Design the shaft of a small drone motor, 500,000 a year. Heights are from the motor's mounting face, in mm.

Two ball bearings of 2.00 bore lie from -0.4 to 2.1 and from 6.5 to 9.0. Their inner rings, 2.9 across, are to be bonded on. The rotor's bell has a 2.00 hole from 9.7 to 11.1; it is pressed on, must not sink toward the upper bearing, and the shaft should end flush with its top. Below the lower bearing come a 0.2 washer and a DIN 6799 size 1.5 clip, 0.4 thick. They keep the rotor in if the bond fails, with 0.05 play. The closed room below ends at -2.2.

The blades are screwed to the bell and lift 1.3 N at up to 16,000 rpm. Torque passes from magnets to blades within the bell.

No drive torque passes through this shaft; it has to run true and hold the rotor down. That calls for hard, ground surfaces, so it is stainless 420, hardened.

A collar, 3 mm across and 0.7 high, fills the space from 9.0 to 9.7. It rests on the upper inner ring and stops the bell. Turning it from 3 mm bar would waste most of the metal, so it is cold headed from wire.

The journal is ground to 1.98 mm, a slip fit with room for retaining compound. The bell's seat is 2.03 mm, for a 0.03 mm press. Collar shoulder and both diameters are ground after hardening.

The clip's groove is 1.5 mm across and 0.5 wide. Its lower side is at -1.05, which gives the washer and clip their 0.05 mm of play. Another 0.8 mm of shaft backs the clip, and the end at -1.85 still clears the floor by 0.35 mm. Both ends are chamfered for assembly.

The part in FreeCAD (millimetres):

```python
"""Shaft."""

import FreeCAD as App
import Part
from FreeCAD import Vector

LEAD_IN = 0.3
SMALL_LEAD_IN = 0.2
SEAT_DEEP = 4
BELL_H = 6.5
BELL_GAP = 0.6
BELL_T = 0.8
SHAFT_HUB_H = 0.6
SHAFT_D, SHAFT_PRESS, SHAFT_SLIP, COLLAR_D, COLLAR_H, SHAFT_TAIL = 2, 0.03, 0.02, 3, 0.7, 0.8
SHIM_T = 0.2
CLIP_PLAY = 0.05
CLIP_GROOVE_D = 1.5
CLIP_T = 0.4
CLIP_GROOVE_W = 0.5
SPIGOT_H = 0.4
BELL_Z = SEAT_DEEP + BELL_GAP
TUBE_H = BELL_Z + BELL_H - BELL_T - SHAFT_HUB_H - COLLAR_H
CLIP_Z = -SPIGOT_H - SHIM_T - CLIP_PLAY - CLIP_T
SHAFT_END_Z = CLIP_Z - SHAFT_TAIL


def shaft_profile(stock=0.0):
    """(r, z) from the clip's end to the bell's; stock is left on the journal, its shoulder and the bell's seat."""
    r, top, groove_r = (SHAFT_D - SHAFT_SLIP) / 2 + stock, BELL_Z + BELL_H, CLIP_GROOVE_D / 2
    seat, ceiling = (SHAFT_D + SHAFT_PRESS) / 2 + stock, TUBE_H + COLLAR_H
    tail = [(0, SHAFT_END_Z), (r - SMALL_LEAD_IN, SHAFT_END_Z), (r, SHAFT_END_Z + LEAD_IN)]
    clip_groove = [(r, CLIP_Z), (groove_r, CLIP_Z), (groove_r, CLIP_Z + CLIP_GROOVE_W), (r, CLIP_Z + CLIP_GROOVE_W)]
    collar = [(r, TUBE_H - stock), (COLLAR_D / 2, TUBE_H - stock), (COLLAR_D / 2, ceiling), (seat, ceiling)]
    return [*tail, *clip_groove, *collar, (seat, top - SMALL_LEAD_IN), (seat - SMALL_LEAD_IN, top), (0, top)]


points = [Vector(r, 0, z) for r, z in shaft_profile()]
profile = Part.Face(Part.makePolygon(points + points[:1]))
shaft = profile.revolve(Vector(0, 0, 0), Vector(0, 0, 1), 360)

result = shaft
Part.show(result)
```
